Inside a hollow push rod of 13 mm bore, the free end of an 8 mm ball screw turns at up to 3,000 rpm and is steadied by a split plastic wear ring, 12.8 mm outside, 10.2 mm bore and 2.3 mm wide, for which a carrier is needed. The screw's end is 6.02 mm in diameter for 4.5 mm, then steps up to 8 mm. Measured from the screw's tip, other parts can come within 0.8 mm ahead and 5.3 mm behind when a soft stop is fully squeezed. The side load is only the screw's own unbalance and sag; 5,000 are made a year.

The space along the screw is short, so the carrier ends flush with the tip and is just 4.5 mm long. That leaves 0.8 mm at either end in the worst stop. It is turned from 6061 bar: the load is tiny, and aluminium keeps the turning tip light.

A reamed 6 mm bore presses onto the 6.02 mm end and stops at the screw's step, so no fastener takes up length. A 0.3 mm chamfer at the rear leads it on.

The ring lies in a groove 10 mm in diameter and 2.5 mm wide, with 0.2 mm of play both across and along, so it can find its own place in the rod. The two cheeks are 1 mm wide and 11 mm in diameter. Their 0.5 mm chamfers spread the split ring as it is pushed on, and they stay 1 mm clear of the rod's bore.

CAD program (CadQuery, mm):

```python
"""Tip hub."""

import cadquery as cq

LEAD_IN = 0.3
SCREW_END_D = 6
TIP_L, TIP_D, TIP_GROOVE_D, TIP_RING_L, TIP_EDGE = 4.5, 11, 10, 2.5, 0.5

cheek = (TIP_L - TIP_RING_L) / 2
hub = (
    cq.Workplane("XY")
    .circle(TIP_D / 2)
    .extrude(cheek)
    .faces(">Z")
    .workplane()
    .circle(TIP_GROOVE_D / 2)
    .extrude(TIP_RING_L)
    .faces(">Z")
    .workplane()
    .circle(TIP_D / 2)
    .extrude(cheek)
)
hub = hub.faces("<Z or >Z").edges().chamfer(TIP_EDGE)
hub = hub.faces(">Z").workplane().hole(SCREW_END_D)
hub = hub.faces(">Z").edges(cq.selectors.RadiusNthSelector(0)).chamfer(LEAD_IN)

result = hub
```
